- A sweeper lifts its brushes by levers outside its frame. This shaft joins the left and right levers; one serves the main roller and an identical one the side brushes. 600 a year.
- Datum: the machine's middle, x to the right.
- Bearings: plain plastic bushes at x ±321 to ±333, bored to suit the shaft with 0.3 mm of play.
- Levers: hubs at x ±334.5 to ±372, with a 9.5 mm plate outside each. The hubs may be cross-drilled.
- For the roller only, a crank hub lies at x 159.5 to 197.
- Torque: 41 N m in normal lifting, from one end to the other; about 345 N m if one lever jams and the actuator stalls.
- The lifted brush sits 422 mm from the axis and may droop 5 mm.
- The shaft goes in from the side, through the bushes. Floor dust.

Droop and the stall decide the diameter. At 25.4 mm the shaft twists 0.5° over 706 mm at 41 N m, which is 3.7 mm at the brush. At stall a pinned section has about 2,360 mm³ left, so it sees 146 MPa. Normalised C45 of this thickness yields at 305 MPa, and so in shear at about 176. A 19 mm bar would reach some 400 MPa.

Straight bar with no shoulders slides in through both bushes and needs no turning. It is sawn to 764, which ends it just past the lever plates.

Reamed 8 mm cross holes at x ±353.25 take a pin through each lever hub; a third at x 178.3 takes the crank. Both shafts get all three holes, so there is one part to stock. Black oxide adds only a micron, so the running fit stays as it is.

The model, in CadQuery:

```python
"""Cross shaft. It lies along z, which is the brief's x; z = 0 is the machine's middle."""

import cadquery as cq

T10 = 9.53
FRAME_HALF = 330
CRANK_X = 150
ARM_X = 372
SHAFT_D = 25.4
SHAFT_HALF = 382
BUSH_FLANGE = (40, 3)
PIN_D = 8
SHIM = (37, 26, 1)  # shim rings, chosen to suit the welded frame, leave the cross shafts half a millimetre at each end
LEVER_HUB_L = ARM_X - FRAME_HALF - BUSH_FLANGE[1] - SHIM[2] - 0.5

LEVER_PIN_X = ARM_X - LEVER_HUB_L / 2
CRANK_PIN_X = CRANK_X + T10 + LEVER_HUB_L / 2

pin_holes = (
    cq.Workplane("YZ")
    .pushPoints([(0, z) for z in (-LEVER_PIN_X, LEVER_PIN_X, CRANK_PIN_X)])
    .circle(PIN_D / 2)
    .extrude(SHAFT_D, both=True)
)

shaft = (
    cq.Workplane("XY")
    .circle(SHAFT_D / 2)
    .extrude(SHAFT_HALF, both=True)
    .cut(pin_holes)
)

result = shaft
```
